Two headless M4 stop screws, 6 mm long, sit in the 6 mm front wall of a tray and set the position of a vibrating screw presenter. They must not work their way out and get lost, yet a 2 mm hex key must still reach them.

What is needed, for 200 machines a year:
- A retainer on the wall's flat front face.
- Stop screws at x ±25 from the middle; M4 threads for fixing at x ±43. All lie on one line, 7 mm above the tray's underside.
- The wall is 128 mm wide and 21 mm high.
- No load except a loose screw pushing lightly from behind.

A slot narrower than the screw solves both needs: the 2 mm key, 2.3 mm across its corners, passes through 3 mm, and an M4 screw doesn't. So the retainer is a flat strip with a 19 × 3 mm slot in front of each stop screw.

It is laser-cut from 2 mm DC01 steel, tumbled and zinc-plated. The load is next to nothing, and 2 mm leaves a short M4 × 6 screw 4 mm of thread in the wall. The strip is 98 mm long, 6 mm past the centre of each fixing hole, and 10 mm high, so it stays within the wall's face. The fixing holes are 4.5 mm. Between the two slots the strip stays whole: only plain wall lies behind it there, and no key or screw would use an opening.

CAD program (build123d, mm):

```python
"""Seat strip. The origin is midway between the stop screws, on their line, 7 mm above the tray's underside; the back lies on the wall at y = 0."""

from functools import cache
from build123d import *

UP = (0, 0, 1)
RIGHT = (1, 0, 0)
REAR = (0, 1, 0)
SIDES = (-1, 1)
CUT = Mode.SUBTRACT
CLEAR = {3: 3.4, 4: 4.5, 5: 5.5, 6: 6.6, 8: 9}
STRIP = (98, 10, 2)
STRIP_SCREW_X = 43
SEAT_STOP_X = 25


def span(size, middle=0):
    return middle - size / 2, middle + size / 2


def spots(points, out):
    """Locations on a face whose outward normal is out."""
    return [Plane(Vector(p), x_dir=REAR if abs(Vector(out).X) > 0.9 else RIGHT, z_dir=out).location for p in points]


def block(xs, ys, zs, mode=Mode.ADD, r=0, along=2):
    """A block between three pairs of planes; r rounds its edges along x (0), y (1) or z (2)."""
    size, middle = [abs(b - a) for a, b in (xs, ys, zs)], [(a + b) / 2 for a, b in (xs, ys, zs)]
    with BuildSketch((Plane.YZ, Plane.ZX, Plane.XY)[along]) as outline:
        u, v = size[(along + 1) % 3], size[(along + 2) % 3]
        RectangleRounded(u, v, r) if r else Rectangle(u, v)
    middle[along] -= size[along] / 2
    extrude(Pos(*middle) * outline.sketch, amount=size[along], dir=(RIGHT, REAR, UP)[along], mode=mode)


def drill(points, out, d, depth):
    with Locations(*spots(points, out)):
        Cylinder(d / 2, depth, align=(Align.CENTER, Align.CENTER, Align.MAX), mode=CUT)


def slot(points, out, length, width, depth, angle=0):
    with BuildSketch() as outline:
        SlotOverall(length, width, rotation=angle)
    for place in spots(points, out):
        extrude(place * outline.sketch, amount=depth, dir=-Vector(out), mode=CUT)


@cache
def make_seat_strip():
    with BuildPart() as strip:
        block(span(STRIP[0]), (-STRIP[2], 0), span(STRIP[1]), r=3, along=1)
        drill([(s * STRIP_SCREW_X, 0, 0) for s in SIDES], REAR, CLEAR[4], STRIP[2])
        slot([(s * SEAT_STOP_X, 0, 0) for s in SIDES], REAR, 19, 3, STRIP[2])  # a key reaches the stop screws through these
    return strip.part


result = make_seat_strip()
```
